- Inlet of a small ion pump. It seals to the user's chamber, and the pump may hang from it.
- Depths run from the sealing face.
- Mates with a DN 40 CF flange to ISO 3669: 70 mm across, knife edge 41.9 mm, six M6 bolts on 58.7 mm. The copper gasket is 48.15 x 37 x 2 mm, and the faces close to 0.3 mm apart.
- Tracer gas needs a path to the gasket's rim.
- The pump's neck, a tube of 40 mm with a 38 mm bore, ends 4.7 mm deep on the same axis. The joint must be vacuum tight, with no crevice on the vacuum side.
- To one side a guard tube starts 34 mm from the axis, its top 15.7 mm deep. The M6 nuts, 10 mm across flats, must miss it.
- Takes an M4 protective earth screw.
- Load: 80 N, 41 mm off the axis. Bake: 250 °C.
- 400 a year. Our lathe has no face-grooving tool.

The seal must stay tight through a 250 °C bake and the flange must weld to the neck, so it is 304L, turned and then drilled.

The face follows ISO 3669, with the knife's tip 0.65 mm deep. The lathe cannot reach the tip's outer flank, so that is milled, which leaves a 0.8 mm radius at the recess root.

The neck enters a 40.1 mm socket, 8 mm deep, and meets a shoulder with the same 38 mm bore. The weld is made there from inside and closes the crevice.

Two bolt holes straddle the guard's side. A hole facing the guard would put its nut 34.35 mm out, into the tube.

The earth thread enters the rim midway between two bolts. Its drilling stops 4.4 mm short of the neck's socket.

One fault remains: the 0.8 mm deep leak-check grooves run right across and nick the knife's tip by 0.15 mm, against a 0.2 mm bite. They must stop at the recess wall.

The model, in build123d:

```python
"""Inlet flange."""

from collections import namedtuple
from math import radians, tan
from build123d import *

Flange = namedtuple("Flange", "d t circle hole recess knife gasket_bore root")  # root: radius at the foot of the recess wall
CF40 = Flange(69.9, 12.7, 58.7, 6.8, 48.3, 41.9, 37, 0.8)
BOLTS, RIM_CHAMFER = 6, 0.4
KNIFE_DEPTH, KNIFE_ANGLE, RECESS_DEPTH = 0.65, 20, 1.2
LEAK_W, LEAK_DEPTH = 1.6, 0.8  # leak-check grooves
KNIFE_SLOPE = tan(radians(KNIFE_ANGLE))
SOCKET_PLAY = 0.1
EARTH_THREAD, EARTH_ANGLE, EARTH_TAP, EARTH_DRILL = 4, 120, 7.5, 10.5  # protective earth, in the inlet flange's rim
NECK_D = 40
NECK_BORE = 38
CF40_SOCKET = 8
LIP_D = 18.2
INLET_FLANGE = CF40, NECK_BORE, NECK_D + SOCKET_PLAY, CF40_SOCKET, CF40.hole
TAP_DRILL = {2.5: 2.05, 3: 2.5, 4: 3.3}
EARTH_SEAT = Rot(0, 0, EARTH_ANGLE) * Location((CF40.d / 2, 0, -CF40.t / 2), (0, 90, 0))
UP = (Align.CENTER, Align.CENTER, Align.MIN)
DOWN = (Align.CENTER, Align.CENTER, Align.MAX)


def knife_edge(cf):
    """(r, z) at the foot of the recess wall, the knife's tip and its inner foot."""
    wall, tip = cf.recess / 2, cf.knife / 2
    return [(wall, -KNIFE_DEPTH - (wall - tip) * KNIFE_SLOPE), (tip, -KNIFE_DEPTH),
            (tip - (RECESS_DEPTH - KNIFE_DEPTH) * KNIFE_SLOPE, -RECESS_DEPTH)]


def flange(cf, bore, socket, socket_depth, hole, lip=0):
    """A knife-edge flange, its face on z = 0 and a tube socket in its back."""
    with BuildPart() as p:
        Cylinder(cf.d / 2, cf.t, align=DOWN)
        chamfer(p.edges().filter_by(GeomType.CIRCLE), RIM_CHAMFER)
        if lip:
            Cylinder(LIP_D / 2, cf.t + lip, align=DOWN)
        with BuildSketch(Plane.XZ) as recess:
            Polygon((0, 0), (cf.recess / 2, 0), *knife_edge(cf), (0, -RECESS_DEPTH), align=None)
            fillet(recess.vertices().sort_by(Axis.Y)[0], cf.root)
        revolve(axis=Axis.Z, mode=Mode.SUBTRACT)
        Hole(bore / 2)
        with Locations((0, 0, -cf.t - lip)):
            Cylinder(socket / 2, socket_depth, align=UP, mode=Mode.SUBTRACT)
        with PolarLocations(cf.circle / 2, BOLTS, 180 / BOLTS):
            Hole(hole / 2)
        Box(cf.d, LEAK_W, LEAK_DEPTH, align=DOWN, mode=Mode.SUBTRACT)
    return p.part


with BuildPart() as p:
    add(flange(*INLET_FLANGE))
    with Locations(EARTH_SEAT):
        CounterBoreHole(TAP_DRILL[EARTH_THREAD] / 2, EARTH_THREAD / 2, EARTH_TAP, EARTH_DRILL)

result = p.part
```
